Two comic eyes should wobble in front of a cow-shaped car's upright motors. Each eye is a 38 mm table tennis ball of 2.5 g, pierced right through with a 1.7 mm hole. This piece carries one ball. Two a year are needed, both alike.

Measure from the motor's axis, at the underside of the mounting plate:
- The plate is 6 mm thick and has a 1.7 mm hole, 25 mm to the right of the axis and 3 mm behind it, both as the eye looks, which is 6° inward from the car's straight ahead.
- The motor is 36 mm across and 46 mm high. On it sits a cap 22 mm across, which ends at 56 mm.
- The car's arched hood starts 27 mm ahead of the axis and lies under the eye. In front of the motor its top is at 1 mm, and it rises to 18 mm at the car's middle, 54 mm from the axis.
- The ball has to hang ahead of the motor and nod visibly when the car starts or stops, without sagging at rest.
- Bumps and fingers will push it about, and it should come back.

It has to be a spring and a bracket at once, so I bend it from a single 1.6 mm phosphor bronze wire, which stays springy after bending and needs no coating.

A straight stem of 36 mm starts in the plate, where 6 mm of it is glued. The first quarter turn has a radius of 32 mm, so the wire crosses over the motor's cap at 68 mm and clears its rounded edge by almost 7 mm. From there it comes down in front.

In all there are thirteen quarter turns, narrowing from radii around 30 mm to 19 mm, each twisted a little against the last. With a mean diameter of 55 mm and 3¼ turns the coil gives about 0.065 N/mm. That is along the coil, whose axis lies level; weight acts across it, and the wire's own 11 g count as well. Bending and twist, summed along the wire, let the ball down by about 0.6 mm for its own 0.025 N and 1.4 mm for the wire. Those 2 mm hardly show on a 38 mm ball, yet a jolt sets it nodding. With a stem of 31 mm, though, the coil's low turns would pass only about 2.6 mm above the hood, and settling would take up half of that, so a nod big enough to see would knock the wire on it. The stem's 36 mm lift coil and ball by 5 mm, so the low turns pass about 7 mm above the hood before settling.

The end turns sharply, at 2.5 mm radius, into a straight 41 mm skewer. It passes right through the ball, which is glued on and sits inside the last turns. If the twelfth quarter turn had a radius of 20 mm, the eleventh would pass the ball with only 0.01 mm to spare, so the two would rub. I make that radius 22 mm, which opens the gap to over 2 mm.

The part in CadQuery (millimetres):

```python
"""Eye spiral. The origin is the stem's foot, level with the plate's underside; z is up, -y is ahead, and the motor's axis stands at x = 25, y = -3."""

import math

import cadquery as cq

X = cq.Vector(1, 0, 0)
Z = cq.Vector(0, 0, 1)
EYE_WIRE = 1.6
EYE_STEM_L = 36  # holds the coil's low turns clear of the hood
EYE_COILS = [(9, 32), (-37, 28), (19, 36), (-21, 31), (-3, 31), (-8, 31), (-4, 29), (-16, 25), (-10, 25), (-11, 24), (-16, 22), (-23, 22), (-2, 19)]  # quarter turns: twist, radius; the twelfth's radius keeps the ball off the eleventh
EYE_SKEWER = (28, 2.5, 41)  # twist, bend radius, length right through the ball


def turn(start, side, angle):
    """The direction start, turned by angle toward side, which is square to it."""
    return start * math.cos(math.radians(angle)) + side * math.sin(math.radians(angle))


def wire_path(moves):
    """Centre line of a bent wire that starts up z and first bends toward x; each move is a straight length, or (twist, angle, radius)."""
    place, heading, toward, edges = cq.Vector(0, 0, 0), Z, X, []
    for move in moves:
        if isinstance(move, tuple):
            twist, angle, radius = move
            toward = turn(toward, heading.cross(toward), twist)
            centre = place + toward * radius
            middle, end = (centre - turn(toward, -heading, angle * part) * radius for part in (0.5, 1))
            edges.append(cq.Edge.makeThreePointArc(place, middle, end))
            heading, toward = turn(heading, toward, angle), turn(toward, -heading, angle)
        else:
            end = place + heading * move
            edges.append(cq.Edge.makeLine(place, end))
        place = end
    return edges


EYE_MOVES = [EYE_STEM_L, *[(twist, 90, radius) for twist, radius in EYE_COILS], (EYE_SKEWER[0], 90, EYE_SKEWER[1]), EYE_SKEWER[2]]
path = cq.Wire.assembleEdges(wire_path(EYE_MOVES))

result = cq.Workplane("XY").circle(EYE_WIRE / 2).sweep(path, transition="transformed")
```
